Please design the member between a monitor's lifting carriage and its tilt hinge. Origin on the tilt axis, y forward, z up, mm.

At the rear, two carriage blades stand 88 apart inside, with M4 holes at y -64 and -46, z -1.5. At the front, the head's bracket is 81 wide outside. On each side a 1 thick bronze washer, 12 in diameter, lies against it, then your part, then a second washer; 550 N clamps them on a 6 shaft. Your part is the one that slips, for years.

Stop heads on the bracket, 4.5 in diameter, stand 2.5 out at radius 9. They swing from 166.5 to 193.5 degrees, counted from forward through up, and must end there. Each can press with 610 N.

Two tilt springs, 11.2 in diameter, lie round the axis between the sides. Each has a leg that needs an edge to push up on at y -18.

A plastic shell rests on top at z 6.5, with 4 thick pegs at x ±25, y -44. The neck is 16 high outside. 40,000 a year.

The arm has to be stiff in little height and offer four hard, parallel friction faces, two on each side. A channel bent from 2.5 steel does both. It is 88 wide and 13 high, open below so that nuts and springs can go in.

The web stops at y -18, where its edge takes the spring legs. The sides run on as ears with 6.1 pivot holes. A notch between ear and web lets the bend end cleanly.

An arc in each ear, 4.9 wide, takes the stop head with 0.2 of play at its flanks, and its ends set the tilt. It leaves bridges of about 2 above and below. With 610 N on them they are the weak spot, to be proven by test.

The bends are tight, with a 2 inside radius, so the strip is cold-forming S355MC, pressed in a progressive die. Pivot and screw holes are drilled after bending, so that both sides line up. Case-hardening, 0.4 deep, then protects the ears against wear from the washers and shafts.

The model, in OpenSCAD:

```openscad
// Neck arm.

$fn = 96;

STEEL = 2.5;
BLADE_SCREWS = [17, 35];
BLADE_SCREW_Z = -1.5;
NECK_T = 16;
NECK_L = 81;
NECK_WALL = 1.5;
TILT_FORWARD = 5;
TILT_BACK = 22;
CHANNEL_H = NECK_T - 2 * NECK_WALL;
CHANNEL_R = 2;
EAR_R = 6.3;
RELIEF_R = 2;
PIVOT_HOLE = 6.1;
ARM_HALF = 44;
ARM_L = 70;
ARM_WEB = 18;
ARM_HOLE = 4.2;
STOP_D = 4.5;
STOP_PLAY = 0.2;
STOP_RADIUS = 9;
STOP_ANGLE = 180 - (TILT_BACK - TILT_FORWARD) / 2;
NECK_PEGS = [for (x = [-25, 25]) [x, -44]];

FLANGE_TOP = CHANNEL_H / 2 - STEEL - CHANNEL_R;
RELIEF = FLANGE_TOP - 0.2;  // the floor of the notch between an ear and its web

eps = 0.01;

function polar(radius, angle) = radius * [cos(angle), sin(angle)];

function arc(centre, radius, start, end) =
    let (n = ceil($fn * abs(end - start) / 360))
    [for (i = [0:n]) centre + polar(radius, start + (end - start) * i / n)];

// The section of a bar with its two upper corners rounded.
module rounded_bar(half, top, radius, low = -CHANNEL_H / 2) {
    polygon(concat(
        [[-half, low], [half, low]],
        arc([half - radius, top - radius], radius, 0, 90),
        arc([radius - half, top - radius], radius, 90, 180)
    ));
}

// A steel channel along y, open below.
module channel(half, y0, y1) {
    translate([0, y1, 0])
        rotate([90, 0, 0])
            linear_extrude(y1 - y0)
                difference() {
                    rounded_bar(half, CHANNEL_H / 2, CHANNEL_R + STEEL);
                    rounded_bar(half - STEEL, CHANNEL_H / 2 - STEEL, CHANNEL_R, -CHANNEL_H / 2 - eps);
                }
}

// The arc that limits the tilt, with round ends.
module stop_slot() {
    slack = STOP_PLAY / STOP_RADIUS * 180 / PI;
    start = STOP_ANGLE - TILT_FORWARD + slack;
    end = STOP_ANGLE + TILT_BACK - slack;
    r = STOP_D / 2 + STOP_PLAY;
    polygon(concat(
        arc([0, 0], STOP_RADIUS + r, start, end),
        arc(polar(STOP_RADIUS, end), r, end, end + 180),
        arc([0, 0], STOP_RADIUS - r, end, start),
        arc(polar(STOP_RADIUS, start), r, start + 180, start + 360)
    ));
}

// A flange of the neck arm: its ear has the pivot hole and the arc that limits the tilt.
module arm_flange() {
    low = -CHANNEL_H / 2;
    // slopes of the notch's two sides, towards the ear and towards the web
    ear_slope = atan2(EAR_R - RELIEF, 6 - STEEL);
    web_slope = atan2(FLANGE_TOP - RELIEF, 1);
    ear_y = -ARM_WEB + STEEL - RELIEF_R * tan(ear_slope / 2);
    web_y = -ARM_WEB + 1 + RELIEF_R * tan(web_slope / 2);

    rotate([90, 0, 90])
        linear_extrude(STEEL)
            difference() {
                union() {
                    polygon(concat(
                        [[-ARM_L, low], [-ARM_WEB, low], [0, -EAR_R], [0, EAR_R], [-ARM_WEB + 6, EAR_R]],
                        arc([ear_y, RELIEF + RELIEF_R], RELIEF_R, ear_slope - 90, -90),
                        arc([web_y, RELIEF + RELIEF_R], RELIEF_R, -90, -90 - web_slope),
                        [[-ARM_WEB, FLANGE_TOP], [-ARM_L, FLANGE_TOP]]
                    ));
                    circle(r = EAR_R);
                }
                circle(d = PIVOT_HOLE);
                stop_slot();
            }
}

module arm() {
    channel(ARM_HALF, -ARM_L, -ARM_WEB);
    for (x = [-ARM_HALF, ARM_HALF - STEEL])
        translate([x, 0, 0])
            arm_flange();
}

module peg_holes() {
    for (p = NECK_PEGS)
        translate(p)
            cylinder(r = 2.1, h = 2 * CHANNEL_H, center = true);
}

module screw_holes() {
    for (d = BLADE_SCREWS)
        translate([0, d - NECK_L, BLADE_SCREW_Z])
            rotate([90, 0, 90])
                cylinder(d = ARM_HOLE, h = 2 * (ARM_HALF + 1), center = true);
}

difference() {
    arm();
    peg_holes();
    screw_holes();
}
```
